A standing driver looks through a truck's mast at the forks and must not be able to put fingers into its moving rails and chains. Three steel ties cross the back of the 670 mm wide mast in one plane, with M6 threads 290 mm to each side of the centre line at 1,225, 1,590 and 2,055 mm above the floor; the guard has to cover from 1,200 to at least 2,100 mm, and a hood stands 48 mm behind the ties. Cable holders, 34 mm long, stand on the ties 100 mm right of centre at 1,225 and 1,590 mm and 230 mm left at 1,590 mm; a sensor's plug comes through at the centre at 1,590 mm, and a 22 mm bundle of hoses 100 mm right at about 1,900 mm. Sixty a year, indoors.

The driver has to see through it and may lean on it, so I choose clear polycarbonate, which bends under a knock where glass or acrylic could break. One flat pane of 660 × 1,000 mm, cut from 6 mm sheet, covers the mast from 1,200 to 2,200 mm.

It grows more with heat than the steel behind it: over the 830 mm between upper and lower screws, 20 K make about 0.9 mm. The six holes are therefore 8 mm for M6 screws, and rubber washers let the pane slide.

Openings stay as small as their use allows. Three windows of 50 × 66 mm clear the cable holders, and the ties close these from behind; the lowest is open at the pane's edge. The plug has a 30 mm hole and the hoses a window of 34 × 50 mm. No tie stands behind the hoses' window, and beside the 22 mm bundle up to 28 mm of its height would stay open, enough for a finger to reach the moving mast. I therefore order a slit rubber grommet with each pane: it grips the 6 mm edge with lips 5 mm wide on both faces, and fills the whole window round a 22 mm hole for the hoses. It is put round them once their ends are through the window. All window corners are rounded, since cracks would start in sharp ones.

The model, in CadQuery:

```python
"""Mast screen."""

import cadquery as cq

SIDES = (1, -1)
WAY_D = 30
OUTER_TOP = 2080
TOP_TIE_H = 50
MID_TIE_Z = 1540
MID_TIE_H = 100
LOW_TIE_Z, SCREEN_HALF, SCREEN_TOP, SCREEN_T = 1200, 330, 2200, 6
TIE_LEVELS = (LOW_TIE_Z + TOP_TIE_H / 2, MID_TIE_Z + MID_TIE_H / 2, OUTER_TOP - TOP_TIE_H / 2)
SCREEN_SCREWS = [(s * 290, z) for z in TIE_LEVELS for s in SIDES]
RISER_X = -100
GUIDE_TOP = 1845
HUB_TIE_X = 230


def windows(width, height, r, points):
    """Round-cornered blocks, as thick as the screen, to cut at points."""
    return (
        cq.Workplane("XZ")
        .pushPoints(points)
        .rect(width, height)
        .extrude(-SCREEN_T)
        .edges("|Y")
        .fillet(r)
    )


part = (
    cq.Workplane("XZ")
    .pushPoints([(0, (LOW_TIE_Z + SCREEN_TOP) / 2)])
    .rect(2 * SCREEN_HALF, SCREEN_TOP - LOW_TIE_Z)
    .extrude(-SCREEN_T)
    .edges("|Y")
    .fillet(15)
    .pushPoints(SCREEN_SCREWS)
    .circle(8 / 2)
    .cutBlind(-SCREEN_T)
    .pushPoints([(0, TIE_LEVELS[1])])
    .circle(WAY_D / 2)
    .cutBlind(-SCREEN_T)
)

# round the cable holders; the ties close these from behind
part = part.cut(
    windows(50, 66, 8, [(RISER_X, TIE_LEVELS[0] - 10), (RISER_X, TIE_LEVELS[1]), (HUB_TIE_X, TIE_LEVELS[1])])
)
# the carriage's hoses; a slit rubber grommet fills the rest
part = part.cut(windows(34, 50, 12, [(RISER_X, GUIDE_TOP + 55)]))

result = part
```
